At each end of a conveyor deck stands a hollow guard that keeps parcels on. It has a back sheet, a face sheet and, between them, the rim you are to design. The two sheets are cut to suit your outline and welded to it.

X and Z start midway between the belt's two rollers, whose axes lie at X ±375. The belt's nose has a 38 mm radius about them, and its top is at Z 38. The guard must stand 50 mm above the belt and reach down to Z -162. The panels beside it slope inward at 32 degrees below the noses. The rim is 33.5 mm deep, measured from the back.

Two sensors hang inside by M4 screws from above, at X ±308 and 17.5 mm from the back. A 6 mm tensioning screw lies along X, with its end at X 390, Z 0, 9 mm from the back, and is turned from outside with a key. It moves the roller at that end by up to 12 mm outward and 20 mm inward from X 375. Parcels and sleeves slide past. A 50 kg parcel can lean on the guard with 100 N. We need 600 a year.

The rim holds the two sheets apart, and that depth stiffens the guard against a leaning parcel. A strip of 1.5 mm DC01 is enough for that. It folds and rolls easily and welds cleanly to thin sheet.

The tips follow the rollers. They are rounded at 41 mm about the same axes, so they cover the belt's nose by 3 mm while the rollers stand at X ±375. At the tensioned end that cover is used up once the roller has moved out by 3 mm; at its full 12 mm the nose stands 9 mm past the tip. A sleeve that slides past can then catch on the running belt's edge, so the rim as drawn misses that need. The tip at that end must be rounded at 53 mm about X 375, with the edges above and below it moved out to meet it; it then reaches X 428 and still covers the nose by 3 mm at full travel. Above them the edge leans in at 45 degrees to a top 690 mm wide, which gives a parcel no upright corner to catch on. Below, it follows the panels' 32 degrees to a foot 644 mm wide. The four remaining corners have a 14 mm radius.

The strip's ends meet in the middle of the underside, with a 0.5 mm gap for the weld, where nobody touches it. Two 4.5 mm holes in the top take the sensors' screws. A 7 mm hole in one tip lets the key in to the tensioning screw, so the guard stays on during adjustment.

CAD program (CadQuery, mm):

```python
"""Guard rim. Y runs up and is the brief's Z; Z runs from the guard's back toward its face."""

from math import cos, radians, tan
import cadquery as cq

WIDTH = 832
HEIGHT = 590
BELT_TOP = 540
DECK_Z, GUARD_T, GUARD_CLIP, SLOPE = 340, 35, 45, 32  # the guard's edges lean GUARD_CLIP and SLOPE from upright
ROLLER_X = 375
ROLLER_D = 70
BELT_T = 3
ROLLER_Z = BELT_TOP - BELT_T - ROLLER_D / 2
TIP_R = WIDTH / 2 - ROLLER_X
PANEL_T = 1.5
EYE_X = 308
STUD_OUT = 9
KEY_HOLE = 7  # lets a hexagon key in to the tensioning screw while the belt runs
CLEAR = {3: 3.4, 4: 4.5, 5: 5.5, 6: 6.6, 8: 9, 10: 11}


def slope_x(r, z):
    return ROLLER_X + r / cos(radians(SLOPE)) + z * tan(radians(SLOPE))


def guard_outline(inset):
    r, top, foot = TIP_R - inset, HEIGHT - ROLLER_Z - inset, DECK_Z - ROLLER_Z + inset
    clip = lambda z: ROLLER_X + r / cos(radians(GUARD_CLIP)) - z * tan(radians(GUARD_CLIP))
    tip = (clip(0) - slope_x(r, 0)) / (tan(radians(GUARD_CLIP)) + tan(radians(SLOPE)))
    right = [(slope_x(r, foot), foot), (clip(tip), tip), (clip(top), top)]
    points = right + [(-x, y) for x, y in right[::-1]]
    return (
        cq.Sketch()
        .polygon(points + points[:1])
        .vertices("<Y or >Y")
        .fillet(14 - inset)
        .reset()
        .vertices("<X or >X")
        .fillet(r)
        .reset()
    )


rim_depth = GUARD_T - PANEL_T
inside = cq.Workplane("XY").placeSketch(guard_outline(PANEL_T)).extrude(rim_depth)
# the welded seam
seam = cq.Workplane("XY").center(0, DECK_Z - ROLLER_Z).rect(0.5, 10).extrude(rim_depth)
eyes = (
    cq.Workplane("XZ", origin=(0, HEIGHT - ROLLER_Z, GUARD_T / 2))
    .pushPoints([(-EYE_X, 0), (EYE_X, 0)])
    .circle(CLEAR[4] / 2)
    .extrude(PANEL_T)
)
key_hole = (
    cq.Workplane("YZ", origin=(WIDTH / 2 + 1, 0, STUD_OUT))
    .circle(KEY_HOLE / 2)
    .extrude(-TIP_R / 2)
)

rim = (
    cq.Workplane("XY")
    .placeSketch(guard_outline(0))
    .extrude(rim_depth)
    .cut(inside)
    .cut(seam)
    .cut(eyes)
    .cut(key_hole)
)

result = rim
```
